The work surface of a battery welding bench, on which cells with live ends stand. Sizes are from the rear edge of the steel apron in front of it, and from the bench's centre plane.

- Lies on a welded steel frame, 800 wide, that ends 522 behind the apron. Side rails 40 wide are centred 380 to each side; cross rails 40 wide are centred at 20, 112 and 502.
- Its top is level with the apron, 10 above the frame.
- M6 threads in the frame, 380 to each side: at 18 for its own screws, at 314 and 482 for bolts that come down through the feet of a cabinet standing on it.
- Carries a 30 kg pack anywhere, and 135 N from two needles at 99 on the centre plane.
- Must not short cells. Packs slide over it all day.
- 300 a year.

Live cells rule out bare metal, and sliding packs would wear through a coating. Phenolic laminate insulates right through and is hard. The frame and apron settle the 10 mm thickness, so I check it. The widest gap between cross rails is 350 mm. A 30 kg pack at its middle, carried by a strip 250 wide, gives 294 x 350 / 4 = 25,700 N·mm, or 6 MPa, and 1 to 1.5 mm of sag. The needles press over a rail.

The sheet is routed flat on a vacuum table, all from the top. It is 521.5 deep, which leaves 0.5 to the apron. The two front holes are countersunk for M6, which is meant to keep the heads from standing up where packs slide. The four rear holes are 8 mm for M6 bolts, because a welded frame doesn't hold its threads closely in place.

The front holes as drawn miss two needs. A steel screw's head lies flush there, bare and about 12 mm across, and can short two cells that stand on it. And the 6.6 mm holes leave the screws only 0.3 mm each way, against 1 mm at the rear, while a countersunk head that sits off centre stands up. Before the sheet is made, both must become 8 mm holes with flat counterbores 15 mm across and 5 mm deep, for polyamide pan-head M6 screws. Their heads, 12 mm across and 3.6 mm high, then lie 1.4 mm below the surface; they only hold the front edge down.

CAD program (build123d, mm):

```python
"""Worktop. The origin is the middle of its lower front edge, 0.5 behind the apron; y runs back and z up.
The constants whose names hold a Y, and DEPTH, count from a plane 78 in front of the apron's rear edge."""

from build123d import *

SIDES = (-1, 1)  # left, right
WIDTH = 800
DEPTH = 600
TUBE = 40
WORKTOP_HOLE = 8
WORKTOP_Y, WORKTOP_GAP = 78, 0.5
WORKTOP_T = 10
LEG_X = (WIDTH - TUBE) / 2
WORKTOP_SCREW_Y = 96
PANEL_Y = 350
PANEL_T = 2
SHELL_Y = PANEL_Y + PANEL_T
SHELL_MID_Y = (DEPTH + SHELL_Y) / 2
UPRIGHT_BOLT_PITCH = 168
UPRIGHT_BOLT_YS = [SHELL_MID_Y + side * UPRIGHT_BOLT_PITCH / 2 for side in SIDES]
CLEARANCE = {3: 3.4, 4: 4.5, 5: 5.5, 6: 6.6, 8: 9}
COUNTERSUNK = 2.24  # ISO 10642: head over thread
SINKING = (Align.CENTER, Align.CENTER, Align.MAX)


def drill(places, d, depth):
    with Locations(*places):
        Cylinder(d / 2, depth, align=SINKING, mode=Mode.SUBTRACT)


def countersink(places, d, head, depth):
    drill(places, d, depth)
    with Locations(*places):
        Cone(d / 2, head / 2, (head - d) / 2, align=SINKING, mode=Mode.SUBTRACT)


def screw_sink(places, d, depth):
    countersink(places, CLEARANCE[d], COUNTERSUNK * d, depth)


front = WORKTOP_Y + WORKTOP_GAP
with BuildPart() as top:
    with BuildSketch():
        Rectangle(WIDTH, DEPTH - front, align=(Align.CENTER, Align.MIN))
    extrude(amount=WORKTOP_T)
    screw_sink([(side * LEG_X, WORKTOP_SCREW_Y - front, WORKTOP_T) for side in SIDES], 6, WORKTOP_T)
    drill([(side * LEG_X, y - front, WORKTOP_T) for side in SIDES for y in UPRIGHT_BOLT_YS], WORKTOP_HOLE, WORKTOP_T)

result = top.part
```
